- Body of a knee actuator: holds the ball screw's thrust bearings, the motor and the brake's plate, and rocks on two trunnions.
- Datum: the screw axis (z up) where the trunnion axis (x) crosses it; y back, mm.
- Bearing pair: 30 outside, z −7 to 11. A 14.5 pulley hub passes below.
- Trunnions: 8 mm journals in wrapped bushes, 10 outside, 6 long. Frame cheeks stand 47 apart.
- Cap: four M3 on 36 × 25, at z 9.
- Motor: 42 square, face at z −6, axis at y −39.3, ±1 for belt tension; pilot 20, M3 on a 33 square.
- Belt and pulleys: z −11.5 to −23.5.
- Brake plate: four supports at x ±18, y 18 and −34, ending at z −26, M3 each. They enter seats in the plate, 1.5 deep; the two that locate it are 6 across, the others 6.4.
- Loads: 4.5 kN either way along the screw; 1.8 Nm from the brake.
- Grease must stay off belt and brake. Ten a year.

Thrust seat, trunnion seats and motor face must agree, so they are all cut in one piece of 7075-T6.

The tower is 45 × 34 mm, which leaves 1 mm to each cheek. The bearings drop into a 30 mm seat from above. Its floor is 3 mm thick, and 4.5 kN shears it with 4,500 / (π × 30 × 3) = 16 MPa. Only a 16 mm hole goes on down, 0.75 mm clear of the pulley's hub, to hold the grease back.

The trunnion axis crosses the screw's axis, so the thrust doesn't tip the housing. Both bush seats are bored in line from one side; each bush sees 2,250 / (8 × 6) = 47 MPa.

A 4 mm shelf reaches forward to the motor, with slots that give 2 mm of belt travel. Four 5.96 mm posts, milled from the same block, reach 16 mm down past the belt and carry an M3 thread each.

CAD program (CadQuery, mm):

```python
"""Drive housing."""

import math
import cadquery as cq

SIDES = (-1, 1)  # the wearer's sides, as the sign of x
PITCH = {2.5: 0.45, 3: 0.5, 4: 0.7, 5: 0.8, 6: 1, 8: 1.25, 10: 1.5}
CLEAR = {2.5: 2.9, 3: 3.4, 4: 4.5, 5: 5.5, 6: 6.6}
LEAD_IN = 0.4
THRUST_BEARING = (10, 30, 9)
TRUNNION_BUSH = (8, 10, 6)
THRUST_Z = (-7, -7 + 2 * THRUST_BEARING[2])
HOUSING, HOUSING_Z, HOUSING_R, SHELF_T, THRUST_WINDOW = (45, 34), (-10, 9), 4.5, 4, 25
CAP_HOLE = 16
CAP_RELIEF = 1
CAP_SCREWS = (36, 25)
CAP_TAP = 9
BELT_TRAVEL = 2
BELT_PITCH = 3
BELT_TEETH = 57
SMALL_TEETH = 20
LARGE_TEETH = 40
BRAKE_Z = -28
BRAKE_PLATE_T = 3.5
POST_X = 18
POST_Y = (18, -34)
POST_D = 6
POST_SEAT = 1.5
POST_TAP = 8
_span = BELT_PITCH * (BELT_TEETH - (SMALL_TEETH + LARGE_TEETH) / 2)
MOTOR_Y = -(_span + math.sqrt(_span**2 - 2 * (BELT_PITCH * (LARGE_TEETH - SMALL_TEETH) / math.pi) ** 2)) / 4
MOTOR_W = 42
MOTOR_HOLES = 33
MOTOR_PILOT = 20


def turned(*points):
    """The half section through points (radius, z), revolved about Z."""
    return cq.Workplane("XZ").polyline(points).close().revolve(360, (0, 0, 0), (0, 1, 0)).val()


def facing(point, way):
    return cq.Plane(point, normal=way).location


def corners(u, v):
    return [(u / 2, v / 2), (-u / 2, v / 2), (-u / 2, -v / 2), (u / 2, -v / 2)]


def tap_drill(d):
    return round(d - PITCH[d], 2 if d < 3 else 1)


def tap_reserve(d):
    return round(3 * PITCH[d], 1)


def bore(d, depth):
    """A hole from the origin down, with a lead-in at its mouth."""
    return turned((0, 0), (d / 2 + LEAD_IN, 0), (d / 2, -LEAD_IN), (d / 2, -depth), (0, -depth))


def tapped(d, depth):
    """A blind metric thread from the origin down, drilled three pitches deeper."""
    core, floor = tap_drill(d) / 2, -depth - tap_reserve(d)
    return turned((0, 0), (d / 2, 0), (d / 2, -depth), (core, -depth), (core, floor), (0, floor))


def cylinder(d, z0, z1):
    """A cylinder of diameter d from z0 to z1."""
    return cq.Workplane("XY", origin=(0, 0, z0)).circle(d / 2).extrude(z1 - z0)


MOTOR_SCREWS = corners(MOTOR_HOLES, MOTOR_HOLES)
POSTS, POST_FIT, POST_Z = [(side * POST_X, y) for side in SIDES for y in POST_Y], POST_D - 0.04, BRAKE_Z + BRAKE_PLATE_T - POST_SEAT
SHELF_BACK = POST_Y[0] + HOUSING_R
SHELF_L = SHELF_BACK - MOTOR_Y + MOTOR_W / 2 + BELT_TRAVEL / 2
BUSH_SEAT = TRUNNION_BUSH[1]
PILOT_PLAY = 0.1

bottom, top = HOUSING_Z

shelf = (
    cq.Workplane("XY", origin=(0, SHELF_BACK - SHELF_L / 2, bottom))
    .box(HOUSING[0], SHELF_L, SHELF_T, centered=(True, True, False))
    .edges("|Z")
    .fillet(HOUSING_R)
)
motor = cq.Workplane("XY", origin=(0, MOTOR_Y, bottom))
pilot = MOTOR_PILOT + PILOT_PLAY
shelf = shelf.cut(motor.slot2D(BELT_TRAVEL + pilot, pilot, 90).extrude(SHELF_T))
shelf = shelf.cut(
    cq.Workplane("XY", origin=(0, MOTOR_Y, bottom))
    .pushPoints(MOTOR_SCREWS)
    .slot2D(BELT_TRAVEL + CLEAR[3], CLEAR[3], 90)
    .extrude(SHELF_T)
)

block = (
    cq.Workplane("XY", origin=(0, 0, bottom))
    .box(*HOUSING, top - bottom, centered=(True, True, False))
    .edges("|Z")
    .fillet(HOUSING_R)
)
posts = cq.Workplane("XY", origin=(0, 0, POST_Z)).pushPoints(POSTS).circle(POST_FIT / 2).extrude(bottom - POST_Z)
housing = shelf.union(block).union(posts).faces("<Z").edges().chamfer(LEAD_IN)
for x, y in POSTS:
    housing = housing.cut(tapped(3, POST_TAP).moved(facing((x, y, POST_Z), (0, 0, -1))))

housing = housing.cut(cylinder(CAP_HOLE, bottom, top))  # a lip round the pulley's hub keeps the thrust pair's grease off belt and brake
housing = housing.cut(cylinder(THRUST_WINDOW, THRUST_Z[0] - CAP_RELIEF, top))
housing = housing.cut(bore(THRUST_BEARING[1], top - THRUST_Z[0]).moved(facing((0, 0, top), (0, 0, 1))))
for x, y in corners(*CAP_SCREWS):
    housing = housing.cut(tapped(3, CAP_TAP).moved(facing((x, y, top), (0, 0, 1))))
for side in SIDES:
    housing = housing.cut(bore(BUSH_SEAT, HOUSING[0] / 2).moved(facing((side * HOUSING[0] / 2, 0, 0), (side, 0, 0))))

result = housing
```
